Inside a round oil tank, a bar across the top of the core frame holds 730 kg down when the truck bounces. Each end of the bar needs an anchor on the wall.

Measure from the tank's axis along the radius through the bolt. The wall's inside face is at 326.6 mm, the M12 bolt at 304, coming from above. It clamps a spacer 30 mm along the radius and 36 across, centred on the bolt, whose underside is 806.4 mm above the ground.

The core frame is lowered past you. Stay beyond 283 mm from the axis, and within 36 mm of the radius on the frame's side. On the other side, an M8 earth stud with a 16 mm washer must stand on the anchor, 300.4 out and 74 across.

Rebound is 1 g, shared by two anchors. Hot oil; 800 a year.

Half of 730 kg at 1 g is 3.6 kN upward at the bolt, 22.6 mm from the wall. A flat plate welded along the wall carries it without a gusset. At 120 x 12.7 mm the bending stress is 3,600 x 22.6 / 3,226 = 25 MPa, so S235 is ample.

The thickness also gives the M12 bolt a full diameter of thread. The hole is tapped right through, as no spanner reaches underneath.

The inner edge lies at 288 mm, so the whole spacer rests on the plate, and the frame passes clear. The plate is not centred on the bolt: it reaches 32 mm toward the frame and 88 the other way, where the earth stud needs a landing. Its outer edge follows the wall's 326.6 radius, so the weld has no gap to fill. A laser cuts that outline; a jig places the tapped hole.

CAD program (CadQuery, mm):

```python
"""Support bracket.

The origin is on the bolt's axis, 304 from the tank's axis, in the plate's top face, 806.4 above the ground.
x points outward to the wall, y away from the frame's side, z up.
"""

import cadquery as cq

TANK_R = 330
WALL = 3.42
HOLD_BOLT_X = 304
BRACKET_AT = 288
BRACKET_W = 120
BRACKET_T = 12.7
BRACKET_ASIDE = 28

tank_bore = (
    cq.Workplane("XY", origin=(-HOLD_BOLT_X, 0, 0))
    .circle(TANK_R - WALL)
    .extrude(-BRACKET_T)
)

bracket = (
    cq.Workplane("XY")
    .center(BRACKET_AT - HOLD_BOLT_X + BRACKET_W / 2, BRACKET_ASIDE)
    .rect(BRACKET_W, BRACKET_W)
    .extrude(-BRACKET_T)
    .edges("|Z")
    .fillet(8)
    .intersect(tank_bore)
    .faces(">Z")
    .workplane(origin=(0, 0, 0))
    .hole(12)
)

result = bracket
```
